- What it does: covers the rear of a field robot and frames its control panel, keeping rain off the backs of the controls.
- Datum: x rearward from the robot's middle, z up from the ground, y from the centre line.
- Ledge below at z = 335; deck level at z = 485; fenders 424 mm apart; bumper face at x = 588.
- Wall in front at x = 385, with a 4 mm foam gasket to be squeezed by about a third.
- Control panel: leans 53 degrees from level, its face centred near x = 452, z = 400. Its controls fill 188 x 84 mm and must be reached from outside. A 3 mm foam gasket lies on it, set to 2 mm by spacers; four M5 nuts at ±107 mm across and ±54 mm up the slope.
- Two more M5 nuts at x = 416, y = ±184, in brackets with their tops at z = 441.
- Outdoors, 40 K of warming. Quantity: 20 a year.

A flat, sealed seat for the panel inside a curved cover decides the shape. I vacuum form it in ASA over one tool, with sides leaning 3 degrees for release, and rout the openings. The sheet starts at 6 mm: over a tool nearly 180 mm high its area about doubles, which leaves the drawn 3 mm on average.

The slope from deck to ledge is sunk in the middle to a flat floor about 236 mm wide, parallel to the panel. Its splayed sides let the sheet draw in and the tool come out. A 196 x 98 mm window with 8 mm corners leaves 4 mm or more round the controls, and the plastic round it presses on the panel's gasket.

The front edge stops 2.5 mm from the wall, which squeezes the 4 mm foam by a little over a third.

The holes allow for growth. At 184 mm from the middle the plastic outgrows the metal by 0.5 mm, so those holes are 6.5 mm for M5. Nearer in, at the panel, it is 0.3 mm, and 6 mm is enough.

The part in CadQuery (millimetres):

```python
"""Tail."""

import math
import cadquery as cq

HALF = 212  # half the gap between the fenders
SHELF_Z = 335
WALL_X = 385
DECK_Z = 485
SHELL = 3
COVER_BACK, COVER_TOP_X, COVER_TIP, COVER_R = WALL_X + 2.5, 410, 522, 750
COVER_HALF, COVER_EDGE, COVER_GAP = 210, 9, 0.6
DRAFT = 3  # degrees, on the upright walls
NOTCH_Y, NOTCH_Z = 163, 444
COVER_SCREW = (416, 184)
RECESS_HALF, RECESS_DEEP, RECESS_BLEND = 122, 12, 11  # the tail's recess for the control panel
PANEL_H = 128
PANEL_WINDOW = (196, 98)
WINDOW_R = 8
COVER_SCREW_HOLE = 6.5
PANEL_SCREW_HOLE = 6
PANEL_SCREWS = [(u, v) for u in (-107, 107) for v in (-54, 54)]


def polar(r, angle):
    return (r * math.cos(math.radians(angle)), r * math.sin(math.radians(angle)))


def both_ways(half):
    """An outline's half at +x, with its mirror image before it."""
    return [(-x, y) for x, y in half[::-1]] + half


COVER_LOW, COVER_REAR = SHELF_Z - 30, WALL_X - 30  # the forming tools run on past the trim lines
COVER_SLOPE = math.degrees(math.atan2(DECK_Z - SHELF_Z, COVER_TIP - COVER_TOP_X))
MID_X, MID_Z = (COVER_TOP_X + COVER_TIP) / 2, (DECK_Z + SHELF_Z) / 2
OUT_X, OUT_Z = polar(1, 90 - COVER_SLOPE)
PANEL = cq.Plane(
    origin=(MID_X - RECESS_DEEP * OUT_X, 0, MID_Z - RECESS_DEEP * OUT_Z),
    xDir=(0, 1, 0),
    normal=(OUT_X, 0, OUT_Z),
)


def cover_slope():
    """The tail's curved slope, run on above the deck and below the ledge."""
    chord = math.hypot(COVER_TIP - COVER_TOP_X, DECK_Z - SHELF_Z)
    reach = math.sqrt(COVER_R**2 - chord**2 / 4)
    centre_x, centre_z = MID_X - reach * OUT_X, MID_Z - reach * OUT_Z
    high = DECK_Z + 25
    top, middle, low = (
        (centre_x + math.sqrt(COVER_R**2 - (z - centre_z) ** 2), z)
        for z in (high, MID_Z, COVER_LOW)
    )
    return (
        cq.Workplane("XZ")
        .moveTo(*top)
        .threePointArc(middle, low)
        .lineTo(COVER_REAR, COVER_LOW)
        .lineTo(COVER_REAR, high)
        .close()
        .extrude(-2 * HALF, both=True)
    )


def cover_section():
    lean = math.tan(math.radians(DRAFT))
    return both_ways([
        (COVER_HALF + (SHELF_Z - COVER_LOW + 1) * lean, COVER_LOW - 1),
        (COVER_HALF - (NOTCH_Z - SHELF_Z) * lean, NOTCH_Z),
        (NOTCH_Y, NOTCH_Z),
        (NOTCH_Y - (DECK_Z - NOTCH_Z) * lean, DECK_Z),
    ])


def is_recess_edge(edge):
    c = edge.Center()
    return 1 < abs(c.y) < HALF and COVER_LOW + 1 < c.z < DECK_Z + 24


def is_cover_edge(edge):
    """The deck's rim and the edges of the sides and notches, without the recess's blends."""
    c = edge.Center()
    outer = c.z > DECK_Z - 0.1 or abs(c.y) > NOTCH_Y - 8
    return outer and c.z > COVER_LOW + 1 and c.x > COVER_REAR + 1


def cover_body(block):
    """The block cut off level with the deck, between drafted sides, notched at both upper corners, and rounded."""
    section = cq.Workplane("YZ").polyline(cover_section()).close().extrude(2 * COVER_TIP)
    return block.intersect(section).edges().filter(is_cover_edge).fillet(COVER_EDGE)


def tail_body():
    recess = (
        cq.Workplane(cq.Plane(origin=PANEL.origin, xDir=PANEL.xDir, normal=PANEL.yDir * -1))
        .polyline(both_ways([(RECESS_HALF, 0), (RECESS_HALF + 45, 40)]))
        .close()
        .extrude(-2 * PANEL_H, both=True)
    )
    block = cover_slope().cut(recess).edges().filter(is_recess_edge).fillet(RECESS_BLEND)
    return cover_body(block)


def cover_shell(body):
    trim = cq.Workplane(origin=(COVER_BACK, 0, SHELF_Z + COVER_GAP)).box(
        COVER_TIP, 4 * HALF, DECK_Z, centered=(False, True, False)
    )
    screws = (
        cq.Workplane(origin=(0, 0, NOTCH_Z + 1))
        .pushPoints([(COVER_SCREW[0], s * COVER_SCREW[1]) for s in (-1, 1)])
        .circle(COVER_SCREW_HOLE / 2)
        .extrude(-(SHELL + 2))
    )
    return body.solids().shell(-SHELL).intersect(trim).cut(screws)


window = (
    cq.Workplane(PANEL)
    .placeSketch(cq.Sketch().rect(*PANEL_WINDOW).vertices().fillet(WINDOW_R))
    .extrude(2 * SHELL, both=True)
)
panel_screws = (
    cq.Workplane(PANEL)
    .workplane(offset=1)
    .pushPoints(PANEL_SCREWS)
    .circle(PANEL_SCREW_HOLE / 2)
    .extrude(-(SHELL + 2))
)

result = cover_shell(tail_body()).cut(window).cut(panel_screws)
```
